The arm's cables leave the cabinet roof and enter a horizontal duct above it. We need the short upright that carries the duct and hides the cables between the two.

Heights are from the roof. An 8 mm thick foot plate, 60 x 110 mm, lies on the roof with a 34 mm hole on the upright's axis. Its two screws sit 43 mm from that axis along the long side. The duct's flat underside is at 45 mm. It has a 25 mm hole on the same axis, lined with a rubber grommet whose collar is 31 mm across and hangs 3 mm down. Two 7 mm leads and two 4 mm leads pass through.

Somebody may lean on the duct's end with 300 N, 94 mm from the axis. One per station, 300 a year.

A closed tube carries the duct and covers the leads in one piece. Its length is what remains between foot and duct: 45 - 8 = 37 mm.

The grommet's collar sets the width. A rectangular tube of 40 x 60 mm with a 3 mm wall is 34 mm wide inside, so the 31 mm collar has 1.5 mm on each side. The 60 mm side lies along the foot's length and still leaves 13 mm from the tube to the screw centres.

Someone leaning gives 300 N x 0.094 m = 28 N m. Across the narrow side the section modulus is about 6700 mm³, so the stress is only 4 MPa.

S235 tube is a stock section and welds readily to both neighbours. The piece needs two square saw cuts and nothing else before welding and powder coating.

The part in CadQuery (millimetres):

```python
"""Riser. z = 0 on the foot plate's top, 8 above the roof; DECK_Z and DUCT_LOW count from the floor."""

import cadquery as cq

DECK_Z = 220
CAB_H = 1040
DUCT_WALL = 3
DUCT_LOW = 1305
RISER = (40, 60)
RISER_FOOT = (60, 110, 8)
LID_Z = DECK_Z + CAB_H


def box_tube(width, height, wall, radius, length):
    bore = (
        cq.Workplane("XY")
        .rect(width - 2 * wall, height - 2 * wall)
        .extrude(length)
        .edges("|Z")
        .fillet(radius - wall)
    )
    return (
        cq.Workplane("XY")
        .rect(width, height)
        .extrude(length)
        .edges("|Z")
        .fillet(radius)
        .cut(bore)
    )


RISER_LEN = DUCT_LOW - LID_Z - RISER_FOOT[2]

result = box_tube(*RISER, DUCT_WALL, 2 * DUCT_WALL, RISER_LEN)
```
